Each digit of an air-driven glove has a bellows on its back, tied down by a chain of strips. This is the last one. Datum: middle of the last clip, on the cloth; the bellows' axis is 12 mm up. The clip is 9 mm long and hooks under ledges 2.7 mm up; its hooks are 9 mm apart and 4.4 mm long, and it holds an 11.4 mm neck. Ahead of it the bellows' folds, 18 mm across, hang down to 3 mm above the cloth. The tip cap has the same hooks along its whole length and sits from 16.7 to 26.1 mm, sliding on from behind. It pushes forward with 25 N and pulls back with 9.5 N. The strip before arrives as a tongue 8.8 wide and 0.6 thick, ending at 2.2 mm, with a key 6.3 by 4.5 standing up to 3 mm. The finger's end joint, 8 to 10 mm ahead, bends by 50 degrees. The part is sewn to cloth. 150,000 a year.

It must bend between two firm seats, so one material has to do both: TPU, injection moulded. Two saddles stand on 17 mm wide pads, 1.2 mm thick. Between them runs a link 8.8 by 0.6 mm with two pleats 2 mm high, which hold about 3.5 mm of spare length for the bending joint. At 25 N the link carries 25/(8.8 × 0.6) = 4.7 MPa on average. The same pull draws the pleats nearly flat, which strains the surface of their bends by 18%; this governs. A single pull is safe, as TPU breaks only at 300% and more, but the strain comes back with every grip: strips must still be pulled to 25 N as often as in the glove's life, to show that the pleats neither crack nor stay stretched. The cap pushes against a stop 15 by 2 mm at its root, sheared by 0.8 MPa and, with the push 1.8 mm above the pad, bent by 25 × 1.8/(15 × 2²/6) = 4.5 MPa. The bellows' axis is 9 mm higher still, so the cap is tipped as well: the ledges hold its rear down with about 25 × 9/6 = 38 N, at up to 4 MPa. Two wedges behind the cap let it slide on and then hold it against the vacuum's pull. The clip's saddle is open below for the tongue and its key, and two ribs on it cradle the neck. A window under each ledge lets the mould form the ledge, and the thread goes through it round a 1.9 mm bar.

The model, in CadQuery:

```python
"""End strip: z runs toward the fingertip, y up from the cloth. The brief's datum, the middle of the last clip, lies at z = 33."""

import math
import cadquery as cq

STRIP_W, PAD_T, END_STOP = 17, 1.2, 2
LINK_W, LINK_T, PLEAT_H, PLEATS = 8.8, 0.6, 2, 2  # the pleated link under each group of folds
SADDLE_LENGTH, SADDLE_H, SADDLE_WALL, LEDGE_AT, LEDGE_LAND, SEWING_BAR = 7, 4.8, 1.2, 2.7, 0.6, 1.9
CATCH_L, CATCH_H = 2, 1  # what holds the tip cap against the vacuum's pull
AXIS_HEIGHT = 12
NECK_D = 11.4
FOLD_PITCH = 2.4
BOND_GAP = 0.06
LONG_GROUP = 5
CLIP_L = 9
CLIP_W = 14
FIRST_CLIP = 33
HOOK, CLIP_PLAY = 1.2, 0.1  # the legs hook under the ledges of the strip's saddles
TIP_L = 9.4
END_RUN = CLIP_L / 2 + CLIP_PLAY + LONG_GROUP * FOLD_PITCH + CLIP_PLAY  # from the last clip to the tip cap

TIP_AT = FIRST_CLIP + END_RUN
CLIP_SADDLE = (FIRST_CLIP - SADDLE_LENGTH / 2, FIRST_CLIP + SADDLE_LENGTH / 2)
TIP_SADDLE = (TIP_AT - CLIP_PLAY, TIP_AT + TIP_L + CLIP_PLAY)
SADDLES = (CLIP_SADDLE, TIP_SADDLE)  # (from, to) of each saddle
PADS = (CLIP_SADDLE, (TIP_SADDLE[0] - CATCH_L, TIP_SADDLE[1] + END_STOP))  # (from, to) of the flange under each saddle


def block(width, height, start, end, y=0):
    """A box across the strip, standing on y."""
    return cq.Workplane("XY", origin=(0, y, start)).box(width, height, end - start, centered=(True, False, False))


def pleat_points(level):
    """The pleats seen from their side, as (z, y): ends and middles of the arcs, so far above the underside of the links."""
    start, end = PADS[0][1], PADS[1][0]
    quarter = (end - start) / PLEATS / 4
    slope = 2 * math.atan(PLEAT_H / 2 / quarter)
    radius = quarter / math.sin(slope)
    trough, crest = radius + LINK_T / 2 - level, radius - LINK_T / 2 + level
    trough_y = LINK_T / 2 + radius  # the height of the troughs' centres

    def on_trough(z, angle):
        return (z + trough * math.sin(angle), trough_y - trough * math.cos(angle))

    points = [(start, level), on_trough(start, slope / 2)]
    for number in range(PLEATS):
        z = start + 4 * quarter * number
        following = z + 4 * quarter
        top = (z + 2 * quarter, LINK_T / 2 + PLEAT_H - radius + crest)
        points += [on_trough(z, slope), top, on_trough(following, -slope)]
        if number < PLEATS - 1:
            points.append((following, level))
    return [*points, on_trough(end, -slope / 2), (end, level)]


def add_arcs(line, points):
    for middle, end in zip(points[1::2], points[2::2]):
        line = line.threePointArc(middle, end)
    return line


# Polyurethane 55 Shore D. A digit's three strips are its tension member, from the stop behind the collar to the stop before the tip cap:
# they take the bellows' whole thrust, 11 under its axis, so that the digit is bent without any help from the friction of the glove's cloth fingertip on the skin.
# The pleats follow the back of a closing finger and stiffen as they flatten: at 25 N a link is 3.1 longer and strained by 18%, and a key bears with 1.7 MPa.
# On a hand that will not bend, a long finger's whole chain grows by 22, and the glove's cloth fingertip, 61 deep, slides along the finger;
# the thumb's chain grows by 15, with a cloth fingertip 32 deep.
stem, ledge = LINK_W / 2, NECK_D / 2 - CLIP_PLAY
hollow = (LINK_W - 2 * SADDLE_WALL, SADDLE_LENGTH - 2 * SADDLE_WALL)

upper, lower = pleat_points(LINK_T), pleat_points(0)[::-1]
line = cq.Workplane("ZY").moveTo(PADS[0][0], LINK_T).lineTo(*upper[0])
line = add_arcs(line, upper).lineTo(PADS[1][1], LINK_T).lineTo(PADS[1][1], 0).lineTo(*lower[0])
strip = add_arcs(line, lower).lineTo(PADS[0][0], 0).close().extrude(LINK_W / 2, both=True)

for start, end in PADS:
    strip = strip.union(block(STRIP_W, PAD_T, start, end).edges("|Y").fillet(1))

# a cheek before and behind the clip's hooks
strip = strip.union(block(2 * ledge, LEDGE_AT + LEDGE_LAND, *CLIP_SADDLE))

for start, end in SADDLES:
    inside = (start + SADDLE_WALL, end - SADDLE_WALL)
    ledges = (
        cq.Workplane("XY", origin=(0, 0, inside[0]))
        .polyline([
            (ledge, LEDGE_AT), (ledge, LEDGE_AT + LEDGE_LAND), (stem, SADDLE_H),
            (-stem, SADDLE_H), (-ledge, LEDGE_AT + LEDGE_LAND), (-ledge, LEDGE_AT),
        ])
        .close()
        .extrude(inside[1] - inside[0])
    )
    strip = (
        strip.union(block(LINK_W, SADDLE_H, start, end))
        .union(ledges)
        .cut(block(hollow[0], SADDLE_H, *inside, y=PAD_T))
    )

# these close the loop round the neck
neck = cq.Workplane("XY", origin=(0, AXIS_HEIGHT, CLIP_SADDLE[0])).circle(NECK_D / 2).extrude(SADDLE_LENGTH)
for z in (CLIP_SADDLE[0], CLIP_SADDLE[1] - SADDLE_WALL):
    strip = strip.union(block(hollow[0], AXIS_HEIGHT, z, z + SADDLE_WALL).cut(neck))

strip = strip.union(block(STRIP_W - 2, SADDLE_H, TIP_SADDLE[1], TIP_SADDLE[1] + END_STOP))

# the tip cap slides on over these two catches
for side in (1, -1):
    strip = strip.union(
        cq.Workplane("ZY", origin=(side * (CLIP_W - HOOK) / 2, 0, 0))
        .polyline([(TIP_SADDLE[0] - CATCH_L, PAD_T), (TIP_SADDLE[0], PAD_T), (TIP_SADDLE[0], PAD_T + CATCH_H)])
        .close()
        .extrude(CATCH_L / 2, both=True)
    )

# this saddle is open below, for a tongue and its key
key_start, key_end = FIRST_CLIP - hollow[1] / 2, FIRST_CLIP + hollow[1] / 2
strip = strip.cut(block(hollow[0], PAD_T, key_start, key_end))
strip = strip.cut(block(LINK_W + 2 * BOND_GAP, LINK_T, key_start - SADDLE_WALL, key_end))

# A window under each ledge: the mould forms the ledge through it, and the thread goes round the bar outside it.
window_w = (STRIP_W - LINK_W) / 2 - SEWING_BAR
for start, end in SADDLES:
    for side in (1, -1):
        window = block(window_w, LEDGE_AT, start + SADDLE_WALL, end - SADDLE_WALL)
        strip = strip.cut(window.translate((side * (LINK_W + window_w) / 2, 0, 0)))

result = strip
```
